Spilt coffee in a kiosk's delivery bay runs over a stainless pan to one drain. This piece leads it from the pan into the waste hose.

- The pan is 1.52 mm stainless sheet with a 10.7 mm drain hole. The piece starts at its underside, square to it, and the joint must be tight for good.
- 4.5 mm below the pan's underside is the lower face of a steel plate, with a 22 mm hole round the drain. The hose is pushed on from below that plate.
- Hose: half-inch bore (12.7 mm), 16 mm outside.
- Flow by gravity only, at most a spilt cup at a time; coffee, milk and cleaner.
- 60 a year.

A tight, lasting joint to a stainless pan means welding, so the piece is 304 too. It then needs nothing but a length of standard tube, sawn square.

The hose sets the outside at 12.7 mm. A 1 mm wall leaves a 10.7 mm bore, the same as the pan's hole, so there is no step inside to hold milk. The wall is close enough to the pan's 1.52 mm for both edges to melt together without burning through.

I cut it 30 mm long. The first 4.5 mm are lost in passing the plate, which leaves about 25 mm for the hose, twice its bore. Hose bore and tube are both 12.7 mm, so the hose isn't stretched and won't grip by itself: its own weight or a tug could draw it off and let the coffee into the cabinet. A worm-drive clip for 16 mm hose, tightened just below the plate, must hold and seal it. With gravity flow alone the clip needs no barb behind it, so there is nothing to turn.

The part in FreeCAD (millimetres):

```python
"""Bay spigot."""

import FreeCAD as App
import Part
from FreeCAD import Vector


def rod(diameter, z0, z1):
    return Part.makeCylinder(diameter / 2, abs(z1 - z0), Vector(0, 0, min(z0, z1)))


BAY_DRAIN = (12.7, 1, 30)
outside = BAY_DRAIN[0]
bore = BAY_DRAIN[0] - 2 * BAY_DRAIN[1]
z0 = -BAY_DRAIN[2]
z1 = 0

result = rod(outside, z0, z1).cut(rod(bore, z0, z1))
Part.show(result)
```
